We need a small bracket that holds a drone's rain canopy to its top deck. Five go on each aircraft, so 1,000 a year.

Measure from the deck's edge, at its top face. The deck is 3 mm thick and has a 3.4 mm hole 8 mm in from the edge. The canopy is 1.5 mm thick. Its inner face passes 1.0 mm outside the edge at a height of 5.8 mm, and leans 7° inward as it rises. At that point it has a 4 mm hole, square to its face. An M3 × 6 screw comes through there and reaches 3.6 mm past the inner face.

The canopy comes off for every service, so this screw is turned often. The deck joint stays shut. At 3 g the canopy loads each bracket with less than 2 N. Expect sun, rain and vibration.

The load is tiny. What matters is a face that meets the leaning canopy, and a thread that survives repeated use. Printing PA12 from powder gives the 7° face without a tilted set-up, and needs no tool for 1,000 a year.

The block is 12 mm wide and 11 mm high. Its outer face follows the canopy, so the screw pulls the thin skin against a flat seat and doesn't bend it.

A bore of 4 mm, 5 mm deep and square to that face, takes a melted-in M3 brass insert, because a thread cut in nylon would wear. The deck joint is rarely opened, so a plain 2.4 mm bore for a 2.9 mm tapping screw is enough there. It runs right through the height. About 2.5 mm of nylon remains between the two bores.

The model, in CadQuery:

```python
"""Canopy block. The origin is on the deck's top face, 6.5 mm in from its edge; x points outward and z up."""

import math
import cadquery as cq

ARM_Z = 400
BLOCK = 54
DECK_T = 3
UPPER_DECK_Z = ARM_Z + BLOCK / 2
DECK_TOP = UPPER_DECK_Z + DECK_T
CANOPY_Z = 427.5
CANOPY_GAP = 3.5
CANOPY_WALL = 1.5
CANOPY_LEAN = 7
CANOPY_SCREW_Z = 436
CANOPY_BLOCK = (12, 12, 11)
CANOPY_BLOCK_SCREW = -1.5
sin, cos, tan = (lambda a, f=f: f(math.radians(a)) for f in (math.sin, math.cos, math.tan))
CANOPY_FACE = CANOPY_GAP - (CANOPY_SCREW_Z - CANOPY_Z) * tan(CANOPY_LEAN)  # outside of the canopy at its screws, from the deck's edge
CANOPY_BLOCK_IN = CANOPY_BLOCK[0] / 2 + 0.5

# on the inside of the canopy, facing outward
CANOPY_INSERT = cq.Plane(
    origin=(
        CANOPY_BLOCK_IN + CANOPY_FACE - CANOPY_WALL * cos(CANOPY_LEAN),
        0,
        CANOPY_SCREW_Z - DECK_TOP - CANOPY_WALL * sin(CANOPY_LEAN),
    ),
    xDir=(0, 1, 0),
    normal=(cos(CANOPY_LEAN), 0, sin(CANOPY_LEAN)),
)

length, width, height = CANOPY_BLOCK
bottom_x = CANOPY_INSERT.origin.x + CANOPY_INSERT.origin.z * tan(CANOPY_LEAN)
top_x = bottom_x - height * tan(CANOPY_LEAN)

block = (
    cq.Workplane("XZ")
    .polyline([(-length / 2, 0), (bottom_x, 0), (top_x, height), (-length / 2, height)])
    .close()
    .extrude(width / 2, both=True)
)
block = block.cut(cq.Workplane(CANOPY_INSERT).circle(4 / 2).extrude(-5))
block = block.cut(cq.Workplane("XY").center(CANOPY_BLOCK_SCREW, 0).circle(2.4 / 2).extrude(height))

result = block
```
